- Hand lever of a cookie press. Datum: pivot axis x = z = 0, lever at rest, handle towards +x.
- Pivot: 4 mm dowel in two lugs 20.9 mm apart.
- Rod: 8 × 8 mm, upright at x = 10.5; passes through at every angle. A knob above it leaves room up to z = 28 out to x = 19, and up to z = 35 out to x = 31.
- Output: pushes a flat-topped carriage from z = −4.5 down 5.7 mm in 20° of swing. It may touch at |y| = 6.6 to 9.6, x = 11 to 18.5.
- End of swing: a fixed deck at z = −10.2, beyond x = 20.
- Round the root: a fixed cap, up to z = 15. Its slot is 20.5 mm wide and ends in arcs about the rod, of 19.3 mm radius in front and 22.5 mm behind, where the rim stops at z = 5.5. Below, the neck narrows to 18.7 mm radius at the deck.
- Rise ends by a 3 mm pin, pressed across at x = 22, z = 0.8.
- Force: 300 N on the carriage for about 65 N at the palm. 70 N at the handle's end must not break it, nor put over 600 N on the carriage.
- Room: x to 140, z to 87. A soft pad is moulded on top.
- 200,000 a year; damp kitchen.

Two limits pull against each other: a long handle eases the hand but overloads the carriage. With lobes touching 14.5 mm from the pivot, a handle ending at 124 mm turns 70 N into 70 × 124 / 14.5 = 599 N. A palm at 78 mm then starts with 5.4:1.

I mould it in glass-filled nylon, PA6-GF30. The root straddles the rod, which passes through a slot. On each side a lobe of 17 mm radius bears on the carriage and runs on into a flat heel, which lies on the deck at 20°.

At overload the pivot carries 600 − 70 = 530 N. The eyes are 4.2 mm thick, so the dowel bears on them with 530 / (2 × 4 × 4.2) = 16 MPa.

The lever bends most just behind the root, with about 70 × 94 = 6,600 N·mm. There I core it with two pockets with 2 mm corners and let the handle's rib run on between them. The gate sits in the nose, which keeps the knit line away from the front of the eyes.

The model, in FreeCAD:

```python
"""Lever."""

import math

import FreeCAD as App
import Part
from FreeCAD import Vector

WALL = 2.5
DRAFT = 0.75
PLAY = 0.2
PIVOT_X = -10.5
PIVOT_D = 4
STROKE = 20
EYE_R = 5.8
EYE_T = 4.4
LOBE_X, LOBE_Z, LOBE_R, LOBE_LEAD = 14.5, 12.5, 17, 15
STOP_X = 22
STOP_Z = 0.8
STOP_D = 3
LEVER_ROWS = [(-10, 10, 3, 7.5, 8.7), (8, 10, 10, 17.7, 20.3), (23, 10.3, 16, 25, 30), (38, 11.5, 23, 31.5, 37.7),
              (53, 13, 29.3, 37.3, 44.3), (68, 14.2, 34.4, 42, 50.1), (83, 14.9, 38.3, 45.8, 54.9), (98, 15, 41.7, 48.7, 58.2),
              (110, 14.4, 44.2, 50.4, 59.5), (118, 11.8, 46.2, 51.1, 58.4), (122, 7.7, 48.1, 51.4, 55.9), (124, 2.5, 50.4, 51.5, 52.9)]
ROOT_W, ROOT_BACK, ROOT_BLEND, CHEEK_T = 19.6, 27, [(27.3, 15.5), (31.7, 21.8), (44, 28.7)], 3
ROD_SLOT, SLOT_EDGE = (0.2, 19, 9.6), 0.5  # from, to, width; the radius of its rim
PAD_PLAN = [(35, 8.3), (58, 10.8), (83, 12.2), (107, 11.8), (117, 8.3), (120.5, 0)]
PAD_PROUD, PAD_CORNER = 0.6, 2.5
PAD_BED, LEVER_WALL, RIB_T = 2.6, 3.5, 1.8
CORING = [(37, 3.8), (121, 5.6)]  # x and half width; it evens the walls and lightens the overhanging handle
THROAT_POCKET, THROAT_GRID = (28.2, 33, 4.6, 2), 7.2  # from, to, width, corner radius; well rounded, as the lever bends most here
NOSE_R = 19


def on_circle(x, z, radius, angle):
    """The point of a circle at this angle from its lowest point."""
    a = math.radians(angle)
    return Vector(x + radius * math.sin(a), 0, z - radius * math.cos(a))


def across(edges):
    """The solid with this side view, wider than the lever."""
    face = Part.Face(Part.Wire(edges))
    return face.translated(Vector(0, -ROOT_W, 0)).extrude(Vector(0, 2 * ROOT_W, 0))


def rectangle(x0, x1, y0, y1, radius):
    return [(x0, y0, radius), (x1, y0, radius), (x1, y1, radius), (x0, y1, radius)]


def drafted(plan, z, bottom, top):
    """A prism that narrows upwards and has the plan's size at z.

    The plan lists x, y and radius of its corners, anticlockwise. Inner corners have no radius there and open into cones.
    """
    levels = [(h, (h - z) * math.tan(math.radians(DRAFT))) for h in (bottom, top)]
    points = [Vector(x, y, 0) for x, y, _ in plan]
    inwards = [Vector(a.y - b.y, b.x - a.x, 0).normalize() for a, b in zip(points, points[1:] + points[:1])]

    corners, starts, ends = [], [], []
    for i, point in enumerate(points):
        radius = plan[i][2]
        before, after = inwards[i - 1], inwards[i]
        centre = point + (before + after) * (radius / (1 + before.dot(after)))
        starts.append([centre - before * (radius - inset) + Vector(0, 0, h) for h, inset in levels])
        ends.append([centre - after * (radius - inset) + Vector(0, 0, h) for h, inset in levels])
        angle = math.degrees(before.getAngle(after))
        corners.append(Part.makeLine(*starts[-1]).revolve(centre, before.cross(after), angle))

    # each corner is followed by the flat side that leads to the next
    faces = []
    for corner, (a, b), (d, c) in zip(corners, ends, starts[1:] + starts[:1]):
        faces += [corner, Part.Face(Part.makePolygon([a, d, c, b, a]))]

    caps = []
    for h in (bottom, top):
        edges = [e for f in faces for e in f.Edges if all(abs(v.Z - h) < 1e-6 for v in e.Vertexes)]
        caps.append(Part.Face(Part.Wire(edges)))
    return Part.Solid(Part.Shell(faces + caps))


def lever_bar():
    """The lever's arch: flat on top, round underneath, leaning in both ways from its widest line."""
    def section(x, half, under, mid, top):
        crown = [(1, 0), (0.99, 0.8), (0.98, 1.04), (0.95, 1.04)]
        belly = [(1, 0), (0.99, 0.4), (0.8, 0.9), (0.3, 1.17)]
        edges = []
        for net, rise in ((crown, top - mid), (belly, under - mid)):
            curve = Part.BezierCurve()
            curve.setPoles([Vector(x, side * half * y, mid + rise * z) for side in (1, -1) for y, z in net[::side]])
            edges.append(curve.toShape())
        return Part.Wire(edges)
    return Part.makeLoft([section(*row) for row in LEVER_ROWS], True, False, False, 8)


def rod_slot():
    x0, x1, width = ROD_SLOT
    y = width / 2 + 0.2
    return drafted(rectangle(x0 - 0.2, x1 + 0.2, -y, y, 1.5), 0, 0, 32)


def lever_body():
    """The arch with its flat-sided root, whose underside forms the lobe and then the heel that stops the stroke."""
    toe, lobe, heel = (on_circle(LOBE_X, LOBE_Z, LOBE_R, angle) for angle in (-LOBE_LEAD, (STROKE - LOBE_LEAD) / 2, STROKE))
    low = on_circle(0, 0, EYE_R, LOBE_LEAD)
    line = [ROOT_BLEND[-1], *[(row[0], row[3]) for row in LEVER_ROWS[3::-1]], (-EYE_R - 0.2, 2), (-EYE_R, 0)]
    line = [Vector(x, 0, z) for x, z in line]
    back = Vector(ROOT_BACK, 0, heel.z + (ROOT_BACK - heel.x) * math.tan(math.radians(STROKE)))
    blend_points = [Vector(x, 0, z) for x, z in ROOT_BLEND]
    blend = Part.BSplineCurve()
    blend.interpolate(blend_points, InitialTangent=Vector(0.03, 0, 1), FinalTangent=Vector(1, 0, 0.5))
    root = across([
        *Part.makePolygon(line).Edges,
        Part.Arc(line[-1], on_circle(0, 0, EYE_R, (LOBE_LEAD - 90) / 2), low).toShape(),
        Part.makeLine(low, toe),
        Part.Arc(toe, lobe, heel).toShape(),
        Part.makeLine(heel, back),
        Part.makeLine(back, blend_points[0]),
        blend.toShape(),
    ])

    # the root's sides lean in downwards
    wide = (ROOT_W + PLAY) / 2
    narrow = wide - 45 * math.tan(math.radians(DRAFT))
    sides = [(-wide, 35), (-narrow, -10), (narrow, -10), (wide, 35), (-wide, 35)]
    sides = Part.Face(Part.makePolygon([Vector(-60, y, z) for y, z in sides])).extrude(Vector(120, 0, 0))
    body = root.common(sides)

    edges = []
    for e in body.Edges:
        c = e.CenterOfMass
        if c.x > ROOT_BACK - 0.1 and c.z < ROOT_BLEND[1][1] + 3 and abs(c.y) > 1:
            edges.append(e)
    body = body.makeFillet(2, edges).fuse(lever_bar())

    # the nose is round about the rod
    nose_z = LEVER_ROWS[0][4] + 5
    nose = Part.makeBox(20, 30, 15, Vector(-20, -15, nose_z - 15))
    nose = nose.cut(Part.makeCylinder(NOSE_R, 15, Vector(-PIVOT_X, 0, nose_z - 15)))
    body = body.cut(nose).cut(rod_slot())
    rim = App.BoundBox(ROD_SLOT[0] - 1, -ROD_SLOT[2] * 0.6, 1, ROD_SLOT[1] + 1, ROD_SLOT[2] * 0.6, 40)
    return body.makeFillet(SLOT_EDGE, [e for e in body.Edges if rim.isInside(e.BoundBox)])


def under_top(depth):
    """All that lies this far and more under the lever's top line."""
    line = [Vector(x, 0, top - depth) for x, _, _, _, top in LEVER_ROWS]
    curve = Part.BSplineCurve()
    curve.interpolate(line)
    rest = Part.makePolygon([line[-1], Vector(line[-1].x, 0, -20), Vector(line[0].x, 0, -20), line[0]])
    return across([curve.toShape(), *rest.Edges])


def lever_hollow():
    """A pocket under the root, two in the throat behind it, and two grooves under the handle."""
    inner = ROOT_W - 2 * CHEEK_T
    (x0, y0), (x1, y1) = CORING
    rib_y = (RIB_T - 0.4) / 2
    groove = drafted([(x0, rib_y, 1), (x1, rib_y, 1), (x1, y1, 1), (x0, y0, 1)], 20, 20, 60)
    groove = groove.common(under_top(PAD_BED + 2))

    # the cheeks are thicker at the eyes
    eye_y, root_y = ROOT_W / 2 - EYE_T, (inner + PLAY) / 2
    side = [(WALL - EYE_R, -eye_y, 1), (EYE_R + 1, -eye_y, 0), (EYE_R + 1, -root_y, 1), (ROOT_BACK - WALL, -root_y, 1)]
    root = drafted([*side, *[(x, -y, radius) for x, y, radius in side[::-1]]], -10, -7, 40)

    # the handle's rib runs on between these two, into the root
    x0, x1, width, radius = THROAT_POCKET
    throat = drafted(rectangle(x0, x1, (THROAT_GRID - width) / 2, (THROAT_GRID + width) / 2, radius), 35, 10, 35)

    middle, across_y = Vector(0, 0, 0), Vector(0, 1, 0)
    pockets = root.fuse([throat, throat.mirror(middle, across_y)]).common(under_top(LEVER_WALL))
    return pockets.fuse([groove, groove.mirror(middle, across_y)])


def pad_corner(side, outer, inner, x, radius):
    """The arc from the pad's curved side to its straight edge at x, and the side's parameter where it starts."""
    for _ in range(50):
        u = (outer + inner) / 2
        start = side.value(u)
        along = side.tangent(u)[0]
        centre = start + Vector(along.y, -along.x, 0) * radius
        if centre.x < x + radius:
            outer = u
        else:
            inner = u
    end = Vector(x, centre.y, start.z)
    middle = centre + (start + end - centre * 2).normalize() * radius
    return Part.Arc(start, middle, end), u


def pad_outline(inset, z):
    (x0, y0), *side, (x1, _) = PAD_PLAN
    edge = [(x0 + inset, y0 - inset), *[(x, y - inset) for x, y in side]]
    points = [Vector(x, y, z) for x, y in [*edge, (x1 - inset, 0), *[(x, -y) for x, y in edge[::-1]]]]
    curve = Part.BSplineCurve()
    curve.interpolate(points)
    radius = PAD_CORNER - inset
    start, end = curve.FirstParameter, curve.LastParameter
    reach = (end - start) * 0.1
    first, u0 = pad_corner(curve, start, start + reach, x0 + inset, radius)
    last, u1 = pad_corner(curve, end, end - reach, x0 + inset, radius)
    return Part.Wire([
        curve.toShape(u0, u1), last.toShape(), Part.makeLine(last.EndPoint, first.EndPoint), first.toShape()
    ])


def make_pad():
    """A soft skin, keyed by two tongues that fill the lever's flanks."""
    (x0, y0), (x1, y1) = CORING
    x0, y0, x1, y1 = x0 - 5, y0 + RIB_T, x1 + 5, y1 + RIB_T
    core = drafted([(x0, -y0, 1), (x1, -y1, 1), (x1, y1, 1), (x0, y0, 1)], 20, 20, 65)
    tongues = (
        Part.makeLoft([pad_outline(1.3, 20), pad_outline(0.6, 65)], True)
        .cut(core)
        .common(lever_bar().translated(Vector(0, 0, LEVER_WALL)))
    )
    return (
        Part.Face(pad_outline(0, 20)).extrude(Vector(0, 0, 45))
        .common(lever_bar().translated(Vector(0, 0, PAD_PROUD)))
        .cut(under_top(PAD_BED).cut(tongues))
    )


pins = [
    Part.makeCylinder(radius, 2 * ROOT_W, Vector(x, -ROOT_W, z), Vector(0, 1, 0))
    for x, z, radius in ((0, 0, PIVOT_D / 2 + 0.1), (STOP_X, STOP_Z, STOP_D / 2))
]

result = lever_body().cut(lever_hollow()).cut(make_pad()).cut(pins).removeSplitter()
Part.show(result)
```
